We need the beam that carries the rear of a robot's tower across its chassis; one a year. Datum: the robot's centre line and the top of the chassis rails. Two fore-and-aft rails, 25.4 mm wide, pass underneath at 133.35 mm either side. Two posts, 25.4 mm square, stand on the beam at 184.15 mm either side, with their feet 25.4 mm above datum. Each post has a bracket on both sides, whose foot takes another 25.4 mm along the beam. All brackets here take M6 screws, and their places may shift during building. A compressor tray hangs on the rear face near the middle. In a hard start each post presses down with up to 250 N. The ends are within reach of hands and get 3.2 mm plastic caps, each with a central M6 x 16 screw. Dry indoor use.

Brackets that may move call for slots, not drilled holes, so this is a length of 25.4 mm slotted rail in 6063-T6, sawn to size. Its height is exactly the step between rails and posts.

The outer bracket feet end at 184.15 + 12.7 + 25.4 = 222.25 mm from the centre. A length of 450 mm reaches 225, so they sit fully on the beam.

The posts stand outside the rails, and the beam bends over the rails' outer edges: 250 N x 38.1 mm = 9.5 N m. The rail's 9 mm core with its 5 mm bore would carry that alone at 83 MPa, about half of what 6063-T6 yields at, and the outer walls do most of the work.

The bore is tapped M6 for 20 mm at both ends. The cap screws enter 12.8 mm. Nothing else is machined.

The model, in CadQuery:

```python
"""Cross member. It lies along z from one end, with y up: the robot's centre line is at z = 225, and the top of the chassis rails at y = -12.7."""

import cadquery as cq

RAIL = 25.4
HALF = RAIL / 2
SLOT, LIP, CAVITY, CAVITY_SIDE, CORE, CORE_FLAT = 6.5, 2.2, 14.6, 1.6, 9, 5.8
RAIL_EDGE, RAIL_BORE, RAIL_TAP, GROOVE_AT, GROOVE, GROOVE_DEEP = 1.6, 5, 20, 7.6, 1, 0.3
CROSS_L = 450

slot = [(-SLOT / 2, 0), (-SLOT / 2, LIP), (-CAVITY / 2, LIP), (-CAVITY / 2, LIP + CAVITY_SIDE), (-CORE_FLAT / 2, HALF - CORE / 2)]
slot += [(-u, v) for u, v in reversed(slot)]

# The slot and the two grooves of one face
slots = cq.Workplane("XY", origin=(0, -HALF, 0)).polyline(slot).close()
for u in (-GROOVE_AT, GROOVE_AT):
    slots = slots.polyline([(u - GROOVE / 2, 0), (u, GROOVE_DEEP), (u + GROOVE / 2, 0)]).close()
slots = slots.extrude(CROSS_L)

part = cq.Workplane("XY").rect(RAIL, RAIL).extrude(CROSS_L).edges("|Z").fillet(RAIL_EDGE)
for k in range(4):
    part = part.cut(slots.rotate((0, 0, 0), (0, 0, 1), 90 * k))

# The bore, tapped at both ends
part = part.faces(">Z").workplane(origin=(0, 0, CROSS_L)).hole(RAIL_BORE)
for end in ("<Z", ">Z"):
    part = part.faces(end).workplane(origin=(0, 0, 0)).hole(6, RAIL_TAP)

result = part
```
